Two gases leave our coating chamber through one pump port, and they should meet only there. Spent precursor comes down a flue at the chamber's wall. This part leads it along the floor into the port.

Datum is the port's centre on the floor, with x toward the chamber's middle. The port is 102 mm across. The flue's wall has a flat face 112 mm wide at x -76, with an outlet 90 mm wide and 24 mm high at floor level. Cover about three quarters of the port and leave the rest to the chamber's own gas, so that the flue stays at the lower pressure.

A heater plate at up to 260 °C hangs 33 mm above the floor. A heat shield at 15 mm leaves a slot 112 mm wide. The pressure is about 2 mbar. Film builds up, so the part must come out for cleaning together with the flue. One per machine, ten machines a year.

The tunnel is an upturned tray of 1.21 mm 304L sheet: a roof with two sides and an end wall folded down, and the corners welded. The fourth side is open and is welded to the flue's flat face. Stainless withstands the heat and repeated cleaning.

It is 100 mm wide. That covers the 90 mm outlet, stays on the 112 mm flat and passes the heat shield's slot with 6 mm on each side. At 26 mm high it clears the 24 mm outlet inside and stays 7 mm below the hot plate.

The length of 96 mm puts the end wall 20 mm past the port's centre. This covers 74% of the opening. The chamber's gas must squeeze through the remaining quarter, so the pressure in the tunnel is lower than outside.

For that reason the lower edges need no seal. The sides just stand on the floor, any gap leaks inward, and the tunnel lifts out with the flue. The wafer table and the heater plate lie over it and must be taken out first.

The model, in build123d:

```python
"""Flue tunnel, drawn upside down: z is 0 on the roof's outer face and runs down to the floor.
The origin is the middle of the open edge, at x -76 and 26 above the floor in the brief's datum; y runs toward the chamber's middle."""

import math
from build123d import *

SHEET, GAP = 1.9, 0.5  # default thickness, not used for this part; clearance beside the bends at the corners
THIN = 1.21
FLUE_R, FLUE_ANGLE, FLUE_FACETS, TUNNEL_W, TUNNEL_H = 520.5, 62, 5, 100, 26  # spent precursor goes down behind the flue's wall, and through the tunnel into the pump port
TUNNEL_LAP = 20  # past the pump port's middle: the chamber's share is throttled, so the flue draws gas in at its gaps
TUNNEL_X = THIN - FLUE_R * math.cos(math.radians(FLUE_ANGLE / FLUE_FACETS / 2))
EXHAUST_X = -440
PLAY = 0.06
Z = Vector(0, 0, 1)


def block(x0, x1, y0, y1, z0, z1, at=Location(), mode=Mode.ADD):
    with Locations(at * Pos((x0 + x1) / 2, (y0 + y1) / 2, (z0 + z1) / 2)):
        Box(x1 - x0, y1 - y0, z1 - z0, mode=mode)


def raise_sketch(sketch, z0, z1, at=Location(), mode=Mode.ADD):
    extrude(at * Pos(0, 0, z0) * sketch, amount=z1 - z0, dir=Plane(at).z_dir, mode=mode)


def fold(path, z0, z1, at=Location(), t=SHEET):
    """Sheet bent along a path; the metal lies to its left, and the inside radius is t."""
    outer = [Vector(p) for p in path]
    lefts = [Z.cross((b - a).normalized()) for a, b in zip(outer, outer[1:])]
    inner = [p + (a + b) * (t / (1 + a.dot(b))) for p, a, b in zip(outer, lefts[:1] + lefts, lefts + lefts[-1:])]
    with BuildSketch() as section:
        Polygon(*outer, *inner[::-1], align=None)
        for k in range(1, len(outer) - 1):
            turns_left = lefts[k - 1].cross(lefts[k]).Z > 0
            for corner, outside in ((outer[k], turns_left), (inner[k], not turns_left)):
                fillet(section.vertices().sort_by_distance(corner)[0], 2 * t if outside else t)
    raise_sketch(section.sketch, z0, z1, at)


def shut_corners(half, length, high, t):
    """Carries the three walls of a scoop on above their bends, until they meet for a corner weld."""
    block(t + PLAY - half, half - t - PLAY, length - t, length, 2 * t + GAP, high)
    for x in -half, half - t:
        block(x, x + t, length - 3 * t, length - t - PLAY, 2 * t + GAP, high)


def scoop(width, length, high, t=SHEET):
    """Sheet with both sides and its far end folded up; it is open at y = 0."""
    half = width / 2
    fold([(-half, high), (-half, 0), (half, 0), (half, high)], 2 * t - length, 0, Plane.XZ.location, t)
    fold([(length - 4 * t, 0), (length, 0), (length, high)], 2 * t + GAP - half, half - 2 * t - GAP, Plane.YZ.location, t)
    shut_corners(half, length, high, t)


with BuildPart() as part:
    scoop(TUNNEL_W, EXHAUST_X + TUNNEL_LAP - TUNNEL_X, TUNNEL_H, THIN)  # takes three quarters of the pump port, where the two gases meet

result = part.part
```
